Both wings of a small drone slide onto a tubular joiner that carries their lift; a second member 50 mm ahead of it has to fix their angle and give each wing's locking screw something to hold. It passes through 6.1 mm holes in two side plates, whose outer faces lie 41.5 mm from the mid-plane, and enters 6.2 mm bores in the wing roots that end 68 mm out. An M3 screw crosses it 60 mm out on each side, its upper end leaning 9.5 degrees aft and 2.2 degrees inward, and in a gust each wing loads it with about 25 N up or down. We build 100 aircraft a year, with one such member each.

One straight rod through the body keeps both wings on the same line, which two separate stubs would not do by themselves. It is 6 mm aluminium bar, cut and faced on the lathe, then drilled in a jig.

With 25 N at the screw, 18.5 mm outside the side plate, the rod bends with 460 N mm. Over a section modulus of 21 mm³ that is 22 MPa, far below the alloy's yield of about 275.

The rod is 134 mm long, so it stops 1 mm short of each bore's floor and keeps 7 mm beyond the cross hole's axis. Those holes are 3.2 mm for the M3 screws and lean with them. They leave 1.4 mm of metal on each side. A 1 mm chamfer at both ends finds the wing's bore.

The part in FreeCAD (millimetres):

```python
"""Wing pin, about its middle on the aircraft's mid-plane: z toward the left wing, y aft, x down."""

import FreeCAD as App
import Part
from FreeCAD import Vector

RIGHT = -1
LEAD_IN = 0.5
PITCH = 10.5  # nose up, on the ground
WING_INCIDENCE, WING_DIHEDRAL = 20, 2.2
WING_PIN_D, WING_PIN_NOSE, WING_PIN_HOLE = 6, 7, 3.2  # nose: its length beyond the cross hole
WING_LOCK_X = 60
WING_PLANE = App.Rotation(Vector(1, 0, 0), PITCH - WING_INCIDENCE) * App.Rotation(Vector(0, 1, 0), -WING_DIHEDRAL)  # left chord planes, in the body
ALONG_X = App.Rotation(Vector(0, 1, 0), 90)


def handed(at, hand=RIGHT):
    return Vector(hand * at.x, at.y, at.z)


half = WING_LOCK_X + WING_PIN_NOSE
pin = Part.makeCylinder(WING_PIN_D / 2, 2 * half, Vector(0, 0, -half))
pin = pin.makeChamfer(2 * LEAD_IN, [e for e in pin.Edges if isinstance(e.Curve, Part.Circle)])

to_pin = ALONG_X.inverted()
for hand in (1, RIGHT):
    at = to_pin.multVec(handed(Vector(WING_LOCK_X, 0, 0), hand))
    axis = to_pin.multVec(handed(WING_PLANE.multVec(Vector(0, 0, 1)), hand))
    pin = pin.cut(Part.makeCylinder(WING_PIN_HOLE / 2, 2 * WING_PIN_D, at - axis * WING_PIN_D, axis))

result = pin
Part.show(result)
```
